A folding rotor arm needs a fixed half for its hinge, held in the drone's frame. Front and rear left arms use the same piece, turned over.
- Datum: where fold axis (z) crosses arm axis (x, outward).
- Two frame clamps, 32 mm bore, 12 mm wide, centred at x = −66 and −110. An M4 peg enters at x = −110.6, 10° from +z toward −y on the front arm, and from the opposite side on the rear arm.
- The arm's tongue, 26 × 26 mm with its corners rounded to 32 mm diameter, swings 116° toward +y and must stop at both ends.
- It turns on two 8 mm shoulder screws, one from each side. Their 16 mm disc springs sit at z = ±19.
- A lock sleeve's cone closes over the outer end: 42 mm bore at x = 42, narrowing 0.14 mm per mm outward. It withdraws 14 mm.
- Leads pass along the axis in two soft bushes, 20.3 and 28.3 mm outside, 8 mm long.
- The rotor lifts 134 N at x = 624.
- Wet, chemicals. 600 a year.

Most surfaces are round about the arm axis, so I turn the piece from 7075-T6 bar, then mill the channel and flats and anodise it.

The tail is 31.96 mm for the clamps and bored 28 mm for the leads. At the outer clamp the moment is 134 × 0.690 = 92 N m, which gives 70 MPa in that 2 mm wall. A cross hole takes the peg, which fixes the hinge's angle and keeps the root from pulling out.

The channel is 26.1 mm wide, so its cheeks can be squeezed onto the tongue by the cone. Its floor lies 13 mm from the axis and stops the open arm. A flat 17.5 mm out on the other side meets the channel's back wall, and that rim stops the tongue at 116°. So no separate stops are needed.

Flats at z = ±19 seat the springs and leave cheeks 6 mm thick at the pins. The piece ends at x = 53, so the withdrawn sleeve clears it by 3 mm.

CAD program (FreeCAD, mm):

```python
"""Left arm root."""

from math import cos, radians, sin
import FreeCAD as App
import Part
from FreeCAD import Vector

BOTH = (-1, 1)
LEAD_IN = 0.5
SIDE_FOLD, SIDE_ROLL = 116, 10
CLAMP_X = (-66, -110)
CLAMP_T = 12
TAIL_D, TAIL_END, TAIL_PLAY, PEG_X, PEG_HOLE, ROOT_BORE = 32, -120, 0.04, CLAMP_X[1] - 0.6, 4.1, 28
COLLAR_D, JOINT_D, BARREL_X, ROOT_END, ROOT_FLAT = 35, 42, -32, 53, 17.5
WAY_D = 20
BUSH_L = 8
TONGUE = 26
FORK_PLAY = 0.1
CHANNEL_R = 4
PIN_D = 8
PIN_FLAT_Z = 19
PIN_FLAT_W = 26
CONE_X, CONE_TAPER = (42, 62), 0.14  # the sleeve's self-locking cone bears on the root alone


def half_section(profile):
    """The half section of a round piece, from (diameter, place along the axis)."""
    points = [Vector(x, d / 2, 0) for d, x in profile]
    return Part.Face(Part.makePolygon(points + points[:1]))


def cone(x):
    return (JOINT_D - CONE_TAPER * (x - CONE_X[0]), x)


ROOT_HEAD = [(cone(ROOT_END)[0] - 1, ROOT_END), cone(ROOT_END - LEAD_IN), cone(CONE_X[0]), (JOINT_D, BARREL_X + 3.5)]


def root_tail():
    end, shoulder = TAIL_END, CLAMP_X[0] + CLAMP_T / 2 + 0.7
    return [(TAIL_D - 1, end), (TAIL_D - TAIL_PLAY, end + LEAD_IN), (TAIL_D - TAIL_PLAY, shoulder), (COLLAR_D, shoulder), (COLLAR_D, BARREL_X), ROOT_HEAD[-1]]


def channel_end(fold):
    """The channel's end wall, on whose rim the folded tongue stops."""
    return (ROOT_FLAT * cos(radians(fold)) - TONGUE / 2) / sin(radians(fold))


def root_channel(fold):
    half, end = (TONGUE + FORK_PLAY) / 2, channel_end(fold)
    channel = Part.makeBox(ROOT_END + 12 - end, JOINT_D, 2 * half, Vector(end, -TONGUE / 2, -half))
    corners = [e for e in channel.Edges if e.CenterOfMass.x < end + 0.01 and abs(e.CenterOfMass.z) > half - 0.01]
    return channel.makeFillet(CHANNEL_R, corners)


def spring_seat(z):
    """A slot along X, cut right through in Y."""
    x, y, r = PIN_FLAT_W / 2 - CHANNEL_R, -JOINT_D, CHANNEL_R
    a, b = Vector(-x, y, z - r), Vector(x, y, z - r)
    c, d = Vector(x, y, z + r), Vector(-x, y, z + r)
    wire = Part.Wire([
        Part.LineSegment(a, b).toShape(),
        Part.Arc(b, Vector(x + r, y, z), c).toShape(),
        Part.LineSegment(c, d).toShape(),
        Part.Arc(d, Vector(-x - r, y, z), a).toShape(),
    ])
    return Part.Face(wire).extrude(Vector(0, 2 * JOINT_D, 0))


def make_arm_root(fold, roll):
    """The screw under the inner clamp enters the cross hole in the tail: it sets the roll of the hinge and keeps the root in."""
    tail, wall = root_tail(), channel_end(fold)
    way = [(0, ROOT_END), (0, wall + 1), (WAY_D, wall + 1), (WAY_D, wall - BUSH_L), (ROOT_BORE, wall - BUSH_L), (ROOT_BORE, tail[0][1])]
    root = half_section([*tail, *ROOT_HEAD[-2::-1], *way]).revolve(Vector(0, 0, 0), Vector(1, 0, 0), 360)
    root = root.cut(Part.makeBox(ROOT_END - BARREL_X, JOINT_D, JOINT_D, Vector(BARREL_X, ROOT_FLAT, -JOINT_D / 2)))
    root = root.cut(root_channel(fold))
    for s in BOTH:  # seats of the disc springs
        root = root.cut(spring_seat(s * (PIN_FLAT_Z + CHANNEL_R)))
    root = root.cut(Part.makeCylinder(PIN_D / 2, 2 * JOINT_D, Vector(0, 0, -JOINT_D)))
    peg = Part.makeCylinder(PEG_HOLE / 2, JOINT_D, Vector(0, 0, -JOINT_D / 2))
    peg.Placement = App.Placement(Vector(PEG_X, 0, 0), App.Rotation(Vector(1, 0, 0), -roll)) * peg.Placement
    return root.cut(peg).removeSplitter()


left_root = make_arm_root(SIDE_FOLD, -SIDE_ROLL)

result = left_root
Part.show(result)
```
